A metronome's escape wheel and its nylon pinion turn as one on a fixed pin, which is the part wanted here. Measure from the face of the chassis boss, positive toward the side plate.

The boss is acetal, with a 1.1 mm drilled hole 3.4 mm deep. The pinion starts at the boss face; it is 7.6 mm long with a 1.25 mm bore and a 2.4 mm end face. The side plate's boss begins at 8.75 and has a 1.25 mm bore through to 11.7, with a tapered mouth 0.48 deep. The plate goes on last, over the pin's free end.

The pinion must float 0.15 mm endwise. Moulded lengths scatter by more than that, so the float has to be set at assembly rather than left to them. Side load is about 0.1 N with light ticking blows. No oil on the pinion; rooms may be humid. We build 60,000 movements a year.

If the float can't depend on moulded lengths, the pin must set it. I give it a collar, 2.2 mm across and 0.5 thick, beyond the pinion. The pin is pressed into the boss until the collar meets a 0.15 mm shim on the pinion, and the shim is drawn out.

That needs a grip that holds at any depth. The tip is knurled no wider than the 1.2 mm shank, so the pinion still passes over it, and it bites in the 1.1 mm hole for 2.9 mm. There is 0.5 mm free beyond the tip, and as much between collar and side plate, to take up the scatter.

At 13.5 mm overall, the free end reaches 1.8 mm into the side plate, and both ends are bevelled to lead in. Stainless 304 wire won't rust in humid rooms. The collar is upset, the knurl rolled, and the pin tumbled smooth for the nylon.

The part in CadQuery (millimetres):

```python
"""Escape pin. Its tip is knurled, no wider than its shank, and pressed into the chassis. Its collar sets the pinion's end float.
Here z runs the other way from the brief's measure: the boss face is at z = 1.575, and the side plate lies toward -z."""

import cadquery as cq

BARREL_X = -2.8
GEAR_W = 3
PIN_D = 1.2
PIN_L = 13.5
PIN_X = -9
PINION_FLOAT = 0.15
PIN_COLLAR_D = 2.2
PIN_COLLAR_T = 0.5
PINION_X = BARREL_X - GEAR_W - 0.3


def turned(profile):
    """A profile of (r, z), revolved about z."""
    return cq.Workplane("XZ").polyline(profile).close().revolve(360, (0, 0), (0, 1))


PIN_TIP, PIN_SHOULDER = PIN_X + PIN_L, PINION_X - PINION_FLOAT / 2


def pin_profile():
    r, collar, back, edge = PIN_D / 2, PIN_COLLAR_D / 2, PIN_SHOULDER - PIN_COLLAR_T, 0.15
    return [(0, PIN_X), (r - edge, PIN_X), (r, PIN_X + edge), (r, back), (collar, back), (collar, PIN_SHOULDER),
            (r, PIN_SHOULDER), (r, PIN_TIP - edge), (r - edge, PIN_TIP), (0, PIN_TIP)]


pin = turned(pin_profile())

result = pin
```
